- A ring of fixed vanes just ahead of a seven-bladed rotor on a submarine model. It guides the water and carries the duct round the rotor.
- Datum: the rotor-side end of its seat; distances run forward.
- Rotor: its fore end is 2 mm aft of the datum. It turns clockwise, seen from astern.
- Seat: 100 mm in diameter, 82 mm long, up to a shoulder. Three M5 threads point outward at 12 mm, 120 degrees apart.
- The hull's cone must run on smoothly over it: radius 57.9 mm at the datum, 79.7 at 82.
- Duct: its bore has a radius of 96.2 mm at 3 mm and widens by 0.3 mm per mm. It slides on from the rotor's side. Three M4 screws come in through it at 56 mm, 20 degrees round from the M5 threads.
- Load through the duct: 14 N m of twist, 140 N along the axis.
- Fresh water. Yearly: 1.

Nine slanted vanes on a tapered hub would mean long five-axis milling for one piece a year, so the ring is printed in PA12 in one piece and painted.

Nine vanes share no factor with seven blades, so blades never pass vanes all at once. The vanes lean 6 degrees to turn the water against the rotor's rotation. They are 54 mm long and 11 mm thick, which leaves 3 mm of wall on each side of the M4 inserts in three of the tips.

Those three carry the duct. 14 N m at the duct's bore is about 42 N on each, and over 39 mm of vane that bends the root to 3 or 4 MPa.

The bore and the tips are 0.3 mm clear of their neighbours, to allow for the print. The tips follow the duct's widening bore, so it slides on from astern. The M5 heads sink into counterbores in the hub.

The part in CadQuery (millimetres):

```python
"""Stator. The ring of vanes that carries the duct. Z runs forward along the rotor's axis; the brief's datum is at z = 182."""

import math
import cadquery as cq

TAIL_Y = 520
CONE_R, CONE_TAPER = 148, 4 / 15  # the stern cone's radius at TAIL_Y, and its slope
TRAILING_EDGE = 1.6
ROTOR_R = 95
STATOR_Y, STATOR_END, STATOR_SEAT, STATOR_VANES, VANE_Y = 182, 264, 100, 9, 238
TIP_GAP = 1.2  # 0.5 in metal; the printed rotor and stator stray by 0.25 each, and the stator has its play at hub and tips
DUCT_R = 130
DUCT_THROAT_Y = 185
DUCT_FLARE = 0.3
PRINT_FIT = 0.3  # round a printed face
PRESS = 0.08  # interference on the diameter of an insert
CLEARANCE = {3: 3.4, 4: 4.5, 5: 5.5, 6: 6.6, 8: 9.0, 10: 11.0}


def spokes(tool, count, start=0):
    """Copies of a tool round the Z axis."""
    return [tool.rotate((0, 0, 0), (0, 0, 1), start + 360 * k / count) for k in range(count)]


def ring(*corners):
    """A round piece from its half section (r, z)."""
    return cq.Workplane("XZ").polyline(corners).close().revolve(360, (0, 0, 0), (0, 1, 0))


def cone_r(y):
    return CONE_R + CONE_TAPER * (y - TAIL_Y)


def steps(a, b, count):
    return tuple(a + (b - a) * k / count for k in range(count + 1))


def foil(t):
    """Half thickness of a four-digit section, 1 at its thickest, t chords behind the leading edge."""
    return 10 * (0.2969 * math.sqrt(t) - 0.126 * t - 0.3516 * t**2 + 0.2843 * t**3 - 0.1036 * t**4)


def foil_point(tail, nose, across, u, edge=TRAILING_EDGE):
    """u runs from -1 to 1, from the trailing edge round the nose and back; across is the half thickness."""
    t = u * u
    side = math.copysign(across * foil(t) + edge / 2 * t * t, u)
    return (nose[0] + (tail[0] - nose[0]) * t + side, nose[1] + (tail[1] - nose[1]) * t)


def insert_hole(r, z, m, length, above=1):
    """For heat-set threaded inserts."""
    return cq.Workplane("YZ", origin=(r + above, 0, z)).circle((m + 1 - PRESS) / 2).extrude(-(above + length + 4))


def duct_bore(y):
    return ROTOR_R + TIP_GAP + DUCT_FLARE * max(y - DUCT_THROAT_Y, 0)


bore = STATOR_SEAT / 2 + PRINT_FIT

swirl = math.tan(math.radians(6))
us = steps(-1, 1, 24)
tail, nose = (-36 * swirl, VANE_Y - 36), (18 * swirl, VANE_Y + 18)
y0, y1 = VANE_Y - 40, VANE_Y + 22
vane = (
    cq.Workplane("YZ", origin=(55, 0, 0))
    .spline([foil_point(tail, nose, 5.5, u) for u in us], parameters=us)
    .close()
    .extrude(DUCT_R - 55)
    .intersect(
        ring(
            (cone_r(y0) - 3, y0),
            (duct_bore(y0) - PRINT_FIT, y0),
            (duct_bore(y1) - PRINT_FIT, y1),
            (cone_r(y1) - 3, y1),
        )
    )
)

# the bore has a lead-in chamfer at both ends
stator = ring(
    (bore, STATOR_Y + 0.5),
    (bore + 0.5, STATOR_Y),
    (cone_r(STATOR_Y), STATOR_Y),
    (cone_r(STATOR_END), STATOR_END),
    (bore + 1, STATOR_END),
    (bore, STATOR_END - 1),
)
for blade in spokes(vane, STATOR_VANES, 90):
    stator = stator.union(blade)

screw_seat = cq.Workplane("YZ", origin=(STATOR_SEAT / 2 + 5, 0, STATOR_Y + 12))
stator_screw = screw_seat.circle(CLEARANCE[5] / 2).extrude(8, both=True).union(screw_seat.circle(4.75).extrude(15))
duct_insert = insert_hole(duct_bore(VANE_Y - 4) - PRINT_FIT, VANE_Y, 4, 8, 3)
for hole in spokes(stator_screw, 3, 110) + spokes(duct_insert, 3, 90):
    stator = stator.cut(hole)

result = stator
```
